This gear wheel takes the motor's drive to the main shaft, and lets go of the shaft when an electrician pushes it in to work by hand. One goes into each of 3,000 units a year.

Measure from the front face of the bronze bush that carries the wheel. The bush has a bore of 20 mm, chamfered 0.6 mm at both ends, and reaches 15 mm back. The main shaft, 11.96 mm, runs through the wheel. A cross pin in it, 4 mm thick and 20 long, rests centred 21 mm behind the datum and must drive the wheel; pushed 5 mm further back, it must be free. The shaft's pinion then has to stop against the wheel, and its rear face rests 13 mm in front of the datum. A fixed plate stands at 10 mm.

The motor's pinion has 20 teeth of module 1.5 and lies 52.5 mm away; the shaft should turn at 0.4 of its speed. Normal torque is 5.9 N m. If someone forces the lever without pushing it in, the gearbox holds and the wheel takes 150 N × 0.15 m = 22.5 N m. Greased.

Ratio and centre distance give 50 teeth of module 1.5, a pitch diameter of 75 mm. The forced lever puts 22,500 / 37.5 = 600 N on a tooth, and 22,500 / (2 × 8) = 1,406 N on each side of the clutch slot. Those edges also rub on the pin whenever the clutch moves, so the wheel is nitrided 42CrMo4.

The rim is 8 mm wide. That puts its front face where the pinion lands after exactly 5 mm, and leaves 2 mm to the fixed plate.

A hub of 19.96 mm is the journal in the bush, so the wheel stays centred when the shaft is free. It is 23 mm long: 15 for the bush, then a groove of 1.3 for a circlip that holds the wheel with 0.2 mm of play, then a land and the slot. The slot is 4.1 mm wide and 4 deep, so a 5 mm push takes the pin 1 mm clear.

Journal, groove and bore are turned in one set-up, the slot is milled and the teeth are hobbed. After nitriding, journal and bore are ground, since both run as bearings.

CAD program (FreeCAD, mm):

```python
"""Clutch wheel."""

import FreeCAD as App
import Part
from FreeCAD import Vector
from math import acos, cos, degrees, pi, radians, sin, tan


def polar(radius, angle):
    return Vector(radius * cos(radians(angle)), radius * sin(radians(angle)), 0)


RUN = 0.1  # play of the cross pin in its slot, and the gap from the bush to the circlip's groove
SLIDE = 0.04  # play of a shaft in its bush
LEAD_IN = 0.4  # chamfer at the end of a shaft
TRAY_Z = 104  # the pinion's rear face at rest, on a scale that has the bush's front face at 91
SHAFT_D = 12
GEAR_MODULE = 1.5
WHEEL_TEETH = 50
WHEEL_W = 8
BACKLASH = 0.1  # off each tooth
CLUTCH_STROKE, CLUTCH_ROOT, HUB_D, CROSS_PIN = 5, 0.5, 20, 4
WHEEL_Z = TRAY_Z - CLUTCH_STROKE - WHEEL_W
WHEEL_HUB_L = 23
CIRCLIP_GROOVE, CIRCLIP_GROOVE_W = 19, 1.3  # DIN 471
BUSH_L = {SHAFT_D: 8, HUB_D: 15}
CIRCLIP_Z = WHEEL_Z - BUSH_L[HUB_D] - RUN - CIRCLIP_GROOVE_W


def gear(module, teeth, first):
    """Involute teeth of 20 degrees, one of them at the angle first."""
    pitch = module * teeth / 2
    base, root, tip = pitch * cos(radians(20)), pitch - 1.25 * module, pitch + module
    start = max(base, root)

    def half(radius):
        roll = acos(base / radius)
        return degrees((pi * module / 2 - BACKLASH) / (2 * pitch) + tan(radians(20)) - radians(20) - tan(roll) + roll)

    radii = [start + (tip - start) * (k / 4) ** 1.5 for k in range(5)]

    def flank(middle, s):
        """The edges of one side of a tooth, from root to tip."""
        curve = Part.BSplineCurve()
        curve.interpolate([polar(r, middle + s * half(r)) for r in radii])
        if root < start:
            foot = Part.makeLine(polar(root, middle + s * half(start)), polar(start, middle + s * half(start)))
            return [foot, curve.toShape()]
        return [curve.toShape()]

    edges = []
    for k in range(teeth):
        middle, step = first + 360 * k / teeth, 360 / teeth
        edges += flank(middle, -1)
        edges.append(Part.Arc(polar(tip, middle - half(tip)), polar(tip, middle), polar(tip, middle + half(tip))).toShape())
        edges += reversed(flank(middle, 1))
        edges.append(Part.Arc(polar(root, middle + half(start)), polar(root, middle + step / 2), polar(root, middle + step - half(start))).toShape())
    return Part.Face(Part.Wire(edges))


hub = Part.makeCylinder((HUB_D - SLIDE) / 2, WHEEL_HUB_L, Vector(0, 0, -WHEEL_HUB_L))
hub = hub.makeChamfer(LEAD_IN, [e for e in hub.Edges if e.CenterOfMass.z < -WHEEL_HUB_L + 0.01])

wheel = gear(GEAR_MODULE, WHEEL_TEETH, 270).extrude(Vector(0, 0, WHEEL_W))
wheel = wheel.fuse(hub).removeSplitter()
# the hub's root is the only edge centred on the origin
wheel = wheel.makeFillet(CLUTCH_ROOT, [e for e in wheel.Edges if e.CenterOfMass.Length < 0.01])

bore = Part.makeCylinder(SHAFT_D / 2, 3 * WHEEL_HUB_L, Vector(0, 0, -1.5 * WHEEL_HUB_L))

groove_base = Vector(0, 0, CIRCLIP_Z - WHEEL_Z)
groove = Part.makeCylinder((HUB_D + 1) / 2, CIRCLIP_GROOVE_W, groove_base)
groove = groove.cut(Part.makeCylinder(CIRCLIP_GROOVE / 2, CIRCLIP_GROOVE_W, groove_base))

# the clutch pin's slot
slot_w = CROSS_PIN + RUN
slot = Part.makeBox(2 * HUB_D, slot_w, 2 * CROSS_PIN, Vector(-HUB_D, -slot_w / 2, -WHEEL_HUB_L - CROSS_PIN))
slot = slot.makeFillet(CLUTCH_ROOT, [e for e in slot.Edges if e.BoundBox.XLength > HUB_D])

result = wheel.cut(bore).cut(groove).cut(slot).removeSplitter()
Part.show(result)
```
